Please design the corner post of a machine's base frame. We build one machine a year with four posts, and I want one part for all corners.

Datum: middle of the post's lower end; x across the frame, y along it, z up.
- Below: an 80 × 80 mm foot plate with 9 mm holes at (20, -20) and (-20, 20).
- Long beams, 80 × 80, butt on the +y or -y face, depending on the corner. Their ends have M8 threads at (x, z) = (-20, 20), (20, 60), (-20, 260) and (20, 300).
- A cross member, also 80 × 80, butts on the +x or -x face, with M8 threads at (y, z) = (-20, 145) and (20, 185).
- The frame's top is at z = 320, including a 4 mm end cap.

One post may carry 1.1 kN, and a fast axis pushes the frame lengthwise with up to 1.8 kN. It stands in a dry room with weld spatter.

Beams meet the post on different faces at different corners, so the hole pattern has to work from both sides.

I take 80 × 80 slotted profile in 6063, which matches the beams' faces, and saw it to 316 mm: 320 less the cap. For four posts this needs only a saw, a drilling jig and taps.

Four 9 mm holes run through along y and two along x, in line with the beams' threads. Each is opened to 13.75 mm and 11 mm deep on both faces, so a screw head sits on the slot's floor whichever side it comes from. That makes left, right, front and rear posts the same piece.

The foot plate needs M8 threads, but the profile's cores are 10.2 mm, too wide for M8. I tap the two cores at (20, -20) and (-20, 20) M12, 15 mm deep, for steel inserts with an M8 thread inside.

The part in build123d (millimetres):

```python
"""Corner post."""

from collections import namedtuple
from build123d import *

UP = (0, 0, 1)
DOWN = (0, 0, -1)
RIGHT = (1, 0, 0)
BACK = (0, 1, 0)
CUT = Mode.SUBTRACT
CLEARANCE = {3: 3.4, 4: 4.5, 5: 5.5, 6: 6.6, 8: 9, 12: 13.5}
TAP_DRILL = {3: 2.5, 4: 3.3, 5: 4.2, 6: 5, 8: 6.8, 12: 10.2}
PITCH = {3: 0.5, 4: 0.7, 5: 0.8, 6: 1, 8: 1.25, 12: 1.75}
COUNTERBORE = {4: 7.5, 5: 9.5, 6: 11, 8: 13.75}
Bore = namedtuple("Bore", "at along d depth through thread thread_depth head sink fine reamed", defaults=(True, 0, 0, 0, 0, 0, False))  # fine: a pitch other than the coarse one


def clear(m, points, along, depth, sink=0):
    """Through holes for screws of size m, counterbored to the depth sink."""
    return [Bore(p, along, CLEARANCE[m], depth, head=COUNTERBORE[m] if sink else 0, sink=sink) for p in points]


def tapped(m, points, along, depth, through=0):
    """Threads of this depth: blind, or with the core drilled through a piece so thick."""
    return [Bore(p, along, TAP_DRILL[m], through or depth + 2.5 * PITCH[m], bool(through), m, depth) for p in points]


def row(count, pitch, middle=0):
    return [middle + pitch * (k - (count - 1) / 2) for k in range(count)]


def frame(origin, z, x=None):
    return Plane(origin, x_dir=x, z_dir=z).location


SLOT_OPEN, SLOT_LIP, SLOT_WIDE, SLOT_DEEP, SLOT_FLOOR = 10.3, 4.5, 20, 11, 14.4  # lips and voids differ a little from maker to maker
PROFILE_R, CORE_D, INSERT_D, INSERT_L = 3, TAP_DRILL[12], 12, 15  # the cores of slot 10 profile take M12; a steel insert brings that to M8
Section = namedtuple("Section", "cell nx ny")
P80X80 = Section(40, 2, 2)
P45X45 = Section(45, 1, 1)
Profile = namedtuple("Profile", "section length holes")
HEAVY, LIGHT = 80, 45


def cores(section):
    return [(x, y) for x in row(section.nx, section.cell) for y in row(section.ny, section.cell)]


def end_taps(points, length, ends=(0, 1)):
    """Threads for the inserts in a profile's core bores."""
    return [hole for end in ends for hole in tapped(INSERT_D, [(x, y, end * length) for x, y in points], DOWN if end else UP, INSERT_L)]


def slot_bolts(points, along, width, either_side=False):
    """Holes across a profile, given on its middle plane, for M8 screws whose heads sit on a slot's floor."""
    ways = [Vector(along), -Vector(along)][:1 + either_side]
    return [hole for way in ways for hole in clear(8, [tuple(Vector(p) - way * width / 2) for p in points], tuple(way), width, SLOT_DEEP)]


FRAME_LOW, FRAME_TOP, CAP_T = 60, 380, 4
CROSS_MEMBER_Z = 225
DIAGONAL, OTHER_DIAGONAL = [(-20, -20), (20, 20)], [(20, -20), (-20, 20)]
POST_LENGTH = FRAME_TOP - CAP_T - FRAME_LOW
BEAM_LEVELS = [FRAME_LOW + HEAVY / 2, FRAME_TOP - HEAVY / 2]
POST_BEAM_BOLTS = [(a, 0, z + b - FRAME_LOW) for z in BEAM_LEVELS for a, b in DIAGONAL]
POST_CROSS_BOLTS = [(0, a, CROSS_MEMBER_Z + b - FRAME_LOW) for a, b in DIAGONAL]
CORNER_POST = Profile(P80X80, POST_LENGTH, slot_bolts(POST_BEAM_BOLTS, BACK, HEAVY, True) + slot_bolts(POST_CROSS_BOLTS, RIGHT, HEAVY, True)
                      + end_taps(OTHER_DIAGONAL, POST_LENGTH, [0]))


def drill(holes):
    """Cuts holes with their threads and counterbores, one pattern for each size."""
    patterns = {}
    for hole in holes:
        for d, depth in ((hole.d, hole.depth), (hole.thread, hole.thread_depth), (hole.head, hole.sink)):
            if d:
                patterns.setdefault((d, depth), []).append(frame(hole.at, hole.along))
    for (d, depth), mouths in patterns.items():
        with Locations(*mouths):
            Cylinder(d / 2, depth, align=(Align.CENTER, Align.CENTER, Align.MIN), mode=CUT)


def t_slots(places):
    """Cuts slots into the sketch in hand; each place is (x, y, turn), and an unturned slot opens toward +y."""
    side = [(SLOT_OPEN / 2, 1), (SLOT_OPEN / 2, -SLOT_LIP), (SLOT_WIDE / 2, -SLOT_LIP), (SLOT_WIDE / 2, (SLOT_WIDE - SLOT_FLOOR) / 2 - SLOT_DEEP), (SLOT_FLOOR / 2, -SLOT_DEEP)]
    with Locations(*[Location((x, y, 0), turn) for x, y, turn in places]):
        Polygon(*[(-x, y) for x, y in side], *side[::-1], align=None, mode=CUT)


def profile_section(section):
    w, h = section.nx * section.cell, section.ny * section.cell
    with BuildSketch() as shape:
        RectangleRounded(w, h, PROFILE_R)
        t_slots([(x, side * h / 2, 90 - 90 * side) for x in row(section.nx, section.cell) for side in (1, -1)])
        t_slots([(side * w / 2, y, -90 * side) for y in row(section.ny, section.cell) for side in (1, -1)])
        with Locations(*cores(section)):
            Circle(CORE_D / 2, mode=CUT)
        if section is P80X80:  # a cross-shaped void
            for size in ((73, 14), (14, 73), (26, 26)):
                Rectangle(*size, mode=CUT)
        elif section is not P45X45:  # a void between each two cells
            places = [Location((x, 0, 0)) for x in row(section.nx - 1, LIGHT)] or [Location((0, 0, 0), 90)]
            with Locations(*places):
                Rectangle(19, 39, mode=CUT)
                Rectangle(24, 16, mode=CUT)
    return shape.sketch


profile = CORNER_POST

with BuildPart() as bar:
    extrude(profile_section(profile.section), profile.length, UP)
    drill(profile.holes)

result = bar.part
```
